Each terminal of this circuit breaker has a floating loop that a screw draws forward, squeezing the cable against a fixed copper bar. Design the loop. Distances are from the bar's front face.

- Behind: the bar is 1.2 mm thick and 6 mm wide, with teeth to 1.9 mm. Then comes a cable, up to a solid conductor 6.7 mm thick.
- In front: 1.9 mm for a busbar pin, then a pressure plate 1.2 mm thick and 6.4 mm across, on the screw's tip.
- Screw: M5 x 0.8, tightened to 2.8 N·m, which gives about 2.8 kN. The loop is its nut.
- The loop, with screw and plate in it, must pass over the bar's 10 mm wide head when turned a quarter.
- Pocket: 9.4 mm high, with 11.7 mm of width left for the loop.
- It must not rust in a damp workshop board.
- Six per breaker, 6,000,000 a year.

The loop must close 2.8 kN within itself. I fold it from 2 mm steel strip, 9 mm wide, in a progressive die, with the ends lapped at the front. Drilling and tapping after folding gives one thread through both laps, 4 mm or five pitches long, and the screw ties the laps without a weld.

The opening is 12.1 mm deep: 1.2 for the plate, 1.9 for the pin, 1.9 for bar and teeth, 6.9 for the cable and 0.2 to spare. With the plate in place 10.7 mm remains, enough for the 10 mm head. Its width of 7.6 mm takes the 6.7 mm conductor, and 11.6 mm outside fits the pocket.

The sides are the same strip and bend with the floor, so its ends count as free: it sees 2800 × 7.6/4 over 9 × 2²/6, about 890 MPa. That is too much for soft DC01, so the frame is case hardened, 0.3 mm deep to 600 HV. The hard skins of the floor then carry the bending alone, at 5320/(9 × 0.3 × 1.7), about 1,160 MPa. Last, the frame is zinc plated and baked at once, lest hydrogen crack the hard steel. The laps are to be proved by a tightening test.

The model, in OpenSCAD:

```openscad
// Clamp frame. x = 0 is the inner face of its floor, 8.8 mm behind the bar's front face
// when the clamp is fully open; the front is toward -x, and z runs along the bar.

$fn = 96;

FRAME_T = 2;
FRAME_W = 9;
FRAME_IN = 7.6;
FRAME_L = 12.1;
FRAME_RADII = [1, 2.5, 2.5, 1];
SCREW_D = 5;

// Middle line of the clamp frame, from the end of the inner lap round to the end of the outer one.
y = (FRAME_IN + FRAME_T) / 2;
x = -FRAME_L - FRAME_T / 2;
lap = x - FRAME_T - 0.05;
points = [
    [x, 0.7 - FRAME_IN / 2], [x, y], [FRAME_T / 2, y],
    [FRAME_T / 2, -y], [lap, -y], [lap, y - 0.3]
];

// Outward direction at each of the four bends, in path order.
bends = [[-1, 1], [1, 1], [1, -1], [-1, -1]];

// One face of the strip, d outward from the middle line.
function side(d) = [
    points[0] - [d, 0],
    for (i = [0:3])
        let (r = FRAME_RADII[i] + FRAME_T / 2, c = points[i + 1] - r * bends[i])
            for (k = [0:$fn / 4])
                let (a = 180 - 90 * i - k * 360 / $fn)
                    c + (r + d) * [cos(a), sin(a)],
    points[5] - [d, 0]
];

function reversed(p) = [for (i = [len(p) - 1:-1:0]) p[i]];

module strip_profile() {
    polygon(concat(side(FRAME_T / 2), reversed(side(-FRAME_T / 2))));
}

difference() {
    linear_extrude(height = FRAME_W, center = true)
        strip_profile();

    // M5 through both laps
    translate([-FRAME_L - FRAME_T, 0, 0])
        rotate([0, 90, 0])
            cylinder(d = SCREW_D, h = 3 * FRAME_T, center = true);
}
```
